Five joints' ends in a mower's arm need a seal that keeps hose jets and rain out of the drive, so 15,000 are wanted yearly. The seat is a bore of 61 mm, 3 mm deep, whose floor is a narrow step at z = 0, 0.5 mm wide; behind it lies an open bore of 60 mm. Across a 0.5 mm running gap, at z = 3.5, turns a flat polished steel ring that spans 50.4 to 55.2 mm in diameter. At some of these ends a fixed metal nose passes through the middle, 47.8 mm across. At the other two a ribbon cable, 1 mm thick, passes between the seal and a motor housing's bevel, which narrows from 52 mm across at z = -2 to 47 mm at z = 0.5. Water comes from outside the ring, through the gap. The joint swings back and forth at up to 120° a second, and each seal may drag by no more than 0.1 N m.

A face lip suits this gap, because it tolerates a little runout and needs no axial precision beyond its own bend. EPDM stands sun and ozone, and takes silicone grease. Compression moulding works well for a small ring whose lip can be stripped off the tool.

The rim is 61.4 mm across, so it is pressed in by 0.2 mm on the radius, and 2.9 mm high, just under the seat's edge. A 1.3 mm web joins it to a lip about 1 mm thick. Drawn free, the lip's tip stands at z = 4.0, so the steel ring bends it back by 0.5 mm. It leans outward: as long as its root stands firm, a jet presses it shut, while warm air from inside can lift it and escape.

The inner opening is 49.2 mm and clears the nose by 0.7 mm. The bevelled heel leaves the ribbon 1.5 mm.

A flat stainless washer, 53 mm inside, 60.8 mm outside and 0.5 mm thick, is moulded into the underside and lies on the step, to keep the root firm. The foot of an all-rubber ring, 60.4 mm across, would overlap the step by only 0.2 mm, which the press fit takes up. The lip's load acts over 3 mm inside the step, so about 1 N would dish the whole ring by the 0.5 mm that should bend the lip, and a jet on the web would dish it further and let water in.

The washer overlaps the step by 0.4 mm and clears the bore by 0.1 mm. A lip load of 7 N, 3.3 mm inside the step, tilts it by 7 × 3.3 / (2π × 193,000 × 0.5³/12 × ln(60.8/53)) = 0.013 rad, which is 0.04 mm at the lip. The full 0.1 MPa of a 14 m/s jet, all round, would add about 0.2 mm, so the lip stays bent. The washer is primed, so that the rubber bonds to it, and its bare outer edge centres it in the tool.

With that washer and EPDM of 50 Shore A, at about 2.5 MPa, I estimate 7 N of contact force. At a friction of 0.3 and 26.7 mm radius that drags by 0.06 N m, still to be tested. Rubber of 70 Shore A would about double the drag and miss the limit.

CAD program (CadQuery, mm):

```python
"""Drum seal. z = 0 lies on its seat's floor. It is drawn free: the rim is pressed in, and the wear ring bends the lip back. The lip points at the weather, whose push shuts it."""

import cadquery as cq

seat_r, lip_r = 30.5, 26.7
SEAT_DEPTH, RUNNING_GAP, SEAL_PRESS, LIP_PRELOAD = 3, 0.5, 0.2, 0.5
WASHER_T = 0.5

rim, lip, back, tip = seat_r + SEAL_PRESS, lip_r, SEAT_DEPTH - 0.1, SEAT_DEPTH + RUNNING_GAP + LIP_PRELOAD
inner, outer = lip - 0.2, seat_r - 0.1  # the washer's edges

# stainless steel, moulded in; it lies on the seat's step and keeps the lip's root firm
washer = (
    cq.Workplane("XZ")
    .polyline([(inner, 0), (outer, 0), (outer, WASHER_T), (inner, WASHER_T)])
    .close()
    .revolve(360, (0, 0, 0), (0, 1, 0))
)

# the rubber, bonded to the washer and drawn as one solid with it
ring = (
    cq.Workplane("XZ")
    .polyline([
        (lip - 0.6, 0), (inner, 0), (inner, WASHER_T), (outer, WASHER_T), (rim, 0.8), (rim, back),
        (lip + 1.2, back), (lip + 1.2, 1.3), (lip - 0.6, 1.3), (lip - 1, 1.7),
        (lip + 0.45, tip - 0.6), (lip - 0.3, tip), (lip - 2.1, 1.9), (lip - 2.1, 1.5),
    ])
    .close()
    .revolve(360, (0, 0, 0), (0, 1, 0))
    .union(washer)
)

result = ring
```
